This part carries the drive from a belt pulley through a robot's hollow shoulder reducer to the input flange on its far end. Measured from that input end, the reducer's bore is 36 mm over a length of 65.5 mm, and the flange is 54 mm across with six M4 threads on a 45 mm circle. The pulley begins at 75.5 mm, is 28 mm long with a 14 mm bore and a recess 6 mm deep in its outer end, and its belt runs at 93.5 mm. A fixed cap stands 10.5 mm behind the input end. Torque reaches 4.7 N m at 4,000 rpm, and the belt pulls sideways with about 300 N. Yearly need: 300.

The pulley hangs well outside the reducer, so stiffness matters as much as torque. The shaft is turned from C45 bar and blackened.

- A flange 54 mm across and 4 mm thick takes the six M4 screws. With their heads it needs 8 mm of the 10.5 behind it.
- A land of 35.98 mm, 24 mm long, centres the shaft in the bore.
- Beyond it a 22 mm waist saves weight. At its root the belt gives 300 N × 69.5 mm = 21 N m, or 20 MPa, and bends the shaft by under 0.02 mm at the belt.
- The 14 mm end has a shoulder at 75.5 mm and a 5 × 5 × 16 key. The key's force is 4.7 N m/7 mm = 670 N, about 20 MPa in the shaft.
- The seat is 21.5 mm long, 0.5 mm short of the pulley's recess, so a washer and an M5 end screw clamp the pulley and not the shaft.

The part in CadQuery (millimetres):

```python
"""J2 input shaft."""

import cadquery as cq

LEAD = 0.5  # lead-in chamfer of seats and spigots
FIT = 0.02  # off a shaft that slides into its seat
PITCH = {3: 0.5, 4: 0.7, 5: 0.8, 6: 1, 8: 1.25, 10: 1.5}
CLEAR = {3: 3.4, 4: 4.5, 5: 5.5, 6: 6.6}
OUTPUT_Y = 64  # output face of the J2 and J3 reducers
ARM_BELT_Y = 93

# strain wave reducer, high-torque hollow unit 32, 100 to 1, 178 N m, bore 36
length, bore = 65.5, 36
in_d, in_pcd, in_screw = 54, 45, 4

# HTD 5M
width, rim, hub = 15, 1.5, 8
half = width / 2 + 1 + rim  # From the belt's middle to the outside of a pulley's rim.

END_SINK = (21, 6)
SHAFT_FLANGE, SHAFT_LAND, SHAFT_WAIST, SHAFT_END, SHAFT_KEY = 4, 24, 22, 14, (5, 5, 16)

# From the reducer's input end to the pulley's hub.
shaft_shoulder = ARM_BELT_Y - half - hub - (OUTPUT_Y + 1 - length)

PULLEY_L = 2 * half + hub
SHAFT_SEAT = PULLEY_L - END_SINK[1] - 0.5
KEY_SUNK = 3
END_THREAD = 13
END_SCREW = 5

# flange, land, waist and end
shaft = (
    cq.Workplane("XY", origin=(0, 0, -SHAFT_FLANGE))
    .circle(in_d / 2).extrude(SHAFT_FLANGE)
    .edges("%CIRCLE").chamfer(LEAD)
    .faces(">Z").workplane()
    .circle((bore - FIT) / 2).extrude(SHAFT_LAND)
    .faces(">Z").edges().chamfer(1)
    .faces(">Z").workplane()
    .circle(SHAFT_WAIST / 2).extrude(shaft_shoulder - SHAFT_LAND)
    .faces(">Z").edges().chamfer(LEAD)
    .faces(">Z").workplane()
    .circle((SHAFT_END - FIT) / 2).extrude(SHAFT_SEAT)
    .faces(">Z").edges().chamfer(LEAD)
)

# The floor of a keyway, which looks along x; u runs along the shaft.
key_place = cq.Plane(
    origin=(SHAFT_END / 2 - KEY_SUNK, 0, shaft_shoulder + SHAFT_SEAT / 2),
    xDir=(0, 0, 1),
    normal=(1, 0, 0),
)
key = cq.Workplane(key_place).slot2D(SHAFT_KEY[2], SHAFT_KEY[0]).extrude(SHAFT_KEY[1])
shaft = shaft.cut(key)

# screw holes
shaft = (
    shaft.faces("<Z").workplane(origin=(0, 0, 0))
    .polarArray(in_pcd / 2, 0, 360, 6)
    .hole(CLEAR[in_screw], SHAFT_FLANGE)
)

# end thread
shaft = (
    shaft.faces(">Z").workplane(origin=(0, 0, 0))
    .hole(END_SCREW, END_THREAD)
    .faces(">Z").workplane(origin=(0, 0, 0))
    .hole(END_SCREW - PITCH[END_SCREW], END_THREAD + 3 * PITCH[END_SCREW])
)

result = shaft
```
